Inside a controller's head we need a shelf between two upright walls, 177.6 mm apart and 108.4 wide. Datum: the rear wall's inner face, the centre line, and the axes of the M4 screws that come through both walls at x = ±43.4.

Above it goes a 76 x 100 mm circuit board, its underside 6.8 mm above the axes, with fixing holes at x = ±32, y = 10 and 94. Below hang a heater relay (45 x 60 mm, 23 high, M4 screws 47.6 mm apart), which sheds about 8 W into whatever it is screwed to, and a power supply (62.5 x 51 mm, 28 high, M3 screws 39 mm apart). Nothing may hang lower than 40 mm under the axes. A 40 mm fan in the middle of the rear wall reaches up to 7 mm below the axes and, with its screws, 14.5 mm in from the wall. A thermostat's 1.5 mm sensing tube runs down about 7 mm inside the front wall, at x = -18.

Three looms up to 11 mm thick pass from below to above, with plugs already fitted that are larger than the loom. The sides are open during wiring. Six push-in tie mounts, for 4.8 mm holes, hold the wires along the shelf. Air in the head is warm. 1,500 units a year.

The relay's 8 W settles the material. Aluminium 5052 spreads heat about nine times as well as stainless, so the whole shelf works as its heat sink. With some 0.03 m² of free surface at 10 W/m²K it runs about 8 / 0.3 = 27 K above the air, an estimate to be tested.

It is 1.5 mm sheet, laser-cut and bent, 106.4 mm wide and 177.2 long, which leaves 0.4 mm between the walls. Four ears, 28 mm wide, turn up at the corners and hold pressed-in nuts for the wall screws. Between the ears the ends are cut back 18 mm, which leaves room at both walls.

The underside lies 9.2 mm below the screws' axes, so the supply ends 37 mm below them. The board stands on 16 mm pressed-in standoffs.

Each loom gets a 14 mm hole with a 6 mm slot to the shelf's edge. The loom is laid in from the side with its plugs on, and a split bushing then closes round it. A loom thicker than the slot goes in a few wires at a time, so it must not be bound or sleeved there beforehand.

The part in OpenSCAD (millimetres):

```openscad
// Shelf. The origin is the middle of the sheet's underside, 88.6 mm in front of
// the rear wall's inner face and 9.2 mm below the axes of the wall screws.
// Places in the constants are the whole product's: there that face is at y = 41
// and the axes are at z = 593. The chassis is the sheet whose ends are the two walls.

$fn = 96;

THICK = 1.5;
BEND_R = 1.5;
CLEAR_3 = 3.4;
CLINCH_3 = 4.2;  // holes for pressed-in standoffs (M3) and nuts (M4)
CLINCH_4 = 5.4;

function pairs(x, ys) = [for (y = ys, side = [-1, 1]) [side * x, y]];

HEAD_W = 112;
HEAD_REAR = 38;
HEAD_FRONT = 222;
CHASSIS_W = HEAD_W - 2 * THICK - 0.6;
NEST = 0.4;  // lengthwise play of the chassis in the cover, and of the shelf in the chassis
BACK = HEAD_REAR + THICK;  // outsides of the chassis
FACE = HEAD_FRONT - THICK - NEST;
SHELF_Y = [BACK + THICK, FACE - THICK - NEST];
JACK = [-5, 608];
JACK_SIZE = [15.6, 13.2];
SHELF_SCREWS = pairs(43.4, [593]);
LOOMS = concat(pairs(42, [154]), [[-42, 104]]);  // signals pass the shelf on the left, mains on the right
LOOM_BUSH = 14;
LOOM_SLOT = 6;
BOARD_T = 1.6;
POST = 16;
BOARD_Z = JACK[1] - JACK_SIZE[1] / 2 - BOARD_T;
SHELF_Z = BOARD_Z - POST;
POSTS = pairs(32, [51, 135]);
RELAY_PITCH = 47.6;
HEATER_RELAY = [0, 102];
SUPPLY_Y = 172;
SUPPLY_SCREW = 19.5;
TIE_HOLE = 4.8;
TIES = [  // push-in tie mounts
    [40, 120],   // mains
    [-42, 126],  // relays
    [45, 72],    // head fan
    [-42, 182],  // panel left
    [33, 204],   // panel right
    [-45, 137],  // probe plug
];

length = SHELF_Y[1] - SHELF_Y[0];
width = CHASSIS_W - 2;
ear = 28;
height = POST - 0.5;
middle = (SHELF_Y[0] + SHELF_Y[1]) / 2;
eps = 0.1;

function relay_screws(middle) =
    [for (side = [-1, 1]) [middle[0], middle[1] + side * RELAY_PITCH / 2]];

// Cuts the child's outline through the sheet at each place.
module pierce(places, depth = 2.5) {
    for (p = places)
        translate(p)
            linear_extrude(2 * depth, center = true)
                children();
}

module window(w, h, r = 4) {
    offset(r = r)
        square([w - 2 * r, h - 2 * r], center = true);
}

// Upright trough whose lower corners have the radius r about the centres of the bends.
module trough(r, top) {
    bend = BEND_R + THICK;
    hull()
        for (side = [-1, 1])
            translate([side * (length / 2 - bend), bend]) {
                circle(r);
                translate([-r, 0])
                    square([2 * r, top - bend]);
            }
}

// The sheet with both ends bent up over the full width.
module sheet() {
    rotate([90, 0, 90])
        linear_extrude(width, center = true)
            difference() {
                trough(BEND_R + THICK, height);
                trough(BEND_R, height + eps);
            }
}

difference() {
    sheet();

    for (y = [-length / 2, length / 2]) {
        translate([0, y, -SHELF_Z])
            rotate([90, 0, 0])
                pierce(SHELF_SCREWS) circle(d = CLINCH_4);
        // leaves an ear on either side
        pierce([[0, y]], POST) window(width - 2 * ear, 36);
    }

    translate([0, -middle, 0]) {
        pierce(POSTS) circle(d = CLINCH_3);
        pierce(relay_screws(HEATER_RELAY)) circle(d = CLINCH_4);
        pierce(pairs(SUPPLY_SCREW, [SUPPLY_Y])) circle(d = CLEAR_3);
        pierce(LOOMS) circle(d = LOOM_BUSH);
        // the looms are laid in from the edge with their plugs on
        pierce([for (p = LOOMS) [sign(p[0]) * width / 2, p[1]]])
            square([LOOM_BUSH, LOOM_SLOT], center = true);
        pierce(TIES) circle(d = TIE_HOLE);
    }
}
```
